Background: under a drone, a small electronics box turns on a vertical pan axis, and a camera hangs from its floor on an arm. Design that floor.

Origin: pan axis at the floor's underside; x forward, z up, mm.
- Box above: 46 wide, square end at x -92 with R4 corners, round end R23 about the axis. Four M2 screws come down at (-88.5,±19) and (-26,±19); no nuts can be reached.
- Arm below: top face x -42 to -22, 22 wide, M2.5 screws from above at (-26,±6.5), (-37,±6.5). Below z -9 it reaches forward to x -13, with an R2.6 fillet in the inner corner at x -22, z -9.
- Hanging mass about 0.6 kg, centred no further forward than x 21; 3 g landings.
- Wire bundle down at (-31.5,0) in a 9 mm bush hole; aerial lead at (-27,-13.5), 5 mm sleeve.
- A thick wire bundle drops from the axis and needs room to turn towards the box.
- A camera ball sweeps up to z -10 below the axis.
- 150 a year.

At 3 g the hanging parts pull with 18 N, at most 63 mm ahead of the arm's rear edge. The two front arm screws then take up to 32 N each. That is little, but the camera shows any flexing, so I want one stiff piece: milled 6061, anodised.

The plate is 2.5 mm thick. That gives the M2 box screws six turns of thread in the floor itself, so no nuts are needed.

Under the pan axis I sink a round well, 42 mm outside and 8 mm deep, with 1.5 mm walls. The wire bundle can drop into it and turn without a sharp bend. The well stays 2 mm above the camera ball's sweep, and its edge ends 1 mm ahead of the arm. At the arm's R2.6 fillet the gap narrows to 0.3 mm, which still clears if the arm shifts by the 0.2 mm that its screw holes allow. The other holes go straight through, so the piece is turned only once. Most of the milling is from below, where 8 mm comes off all round the well.

The model, in build123d:

```python
"""Box floor. z = 0 is the underside; the round well gives room to the wire bundle from the pan axis."""

from functools import cache
from build123d import *

DOWN = (Align.CENTER, Align.CENTER, Align.MAX)
AHEAD = (Align.MIN, Align.CENTER)
CUT = Mode.SUBTRACT
CLEAR = {2: 2.4, 2.2: 2.6, 2.5: 2.9, 2.9: 3.3, 3: 3.4, 5: 5.5}
BOX_X = -92
BOX_W = 46
BOX_WALL = 1.5
FLOOR_T = 2.5
BOX_SCREWS = [(x, y) for x in (-88.5, -26) for y in (-19, 19)]  # put in from above, once the harness is plugged in
BOSS_D = 42
BOSS_H = 8
HARNESS_HOLE = 9
COAX_AT = (-27, -13.5)
COAX_HOLE = 5
CRANK_SCREWS = [(x, y) for x in (-26, -37) for y in (-6.5, 6.5)]
CRANK_WIRE_X = -31.5


def spots(points, z=0, turn=Location()):
    """Places of screws at height z: heads up, or as turned."""
    return [Pos(x, y, z) * turn for x, y in points]


def drill(places, d, depth):
    with Locations(*places):
        Cylinder(d / 2, depth, align=DOWN, mode=CUT)


@cache
def box_plan(inset=0):
    with BuildSketch() as plan:
        with Locations((BOX_X + inset, 0)):
            Rectangle(-BOX_X - inset, BOX_W - 2 * inset, align=AHEAD)
        fillet(plan.vertices().group_by(Axis.X)[0], 4 - inset)
        Circle(BOX_W / 2 - inset)
    return plan.sketch


with BuildPart() as floor:
    extrude(box_plan(), FLOOR_T)
    Cylinder(BOSS_D / 2, BOSS_H, align=DOWN)
    drill([Pos(0, 0, FLOOR_T)], BOSS_D - 2 * BOX_WALL, FLOOR_T + BOSS_H - BOX_WALL)
    drill(spots(BOX_SCREWS, FLOOR_T), 2, FLOOR_T)
    drill(spots(CRANK_SCREWS, FLOOR_T), CLEAR[2.5], FLOOR_T)
    drill([Pos(CRANK_WIRE_X, 0, FLOOR_T)], HARNESS_HOLE, FLOOR_T)
    drill([Pos(*COAX_AT, FLOOR_T)], COAX_HOLE, FLOOR_T)

result = floor.part
```
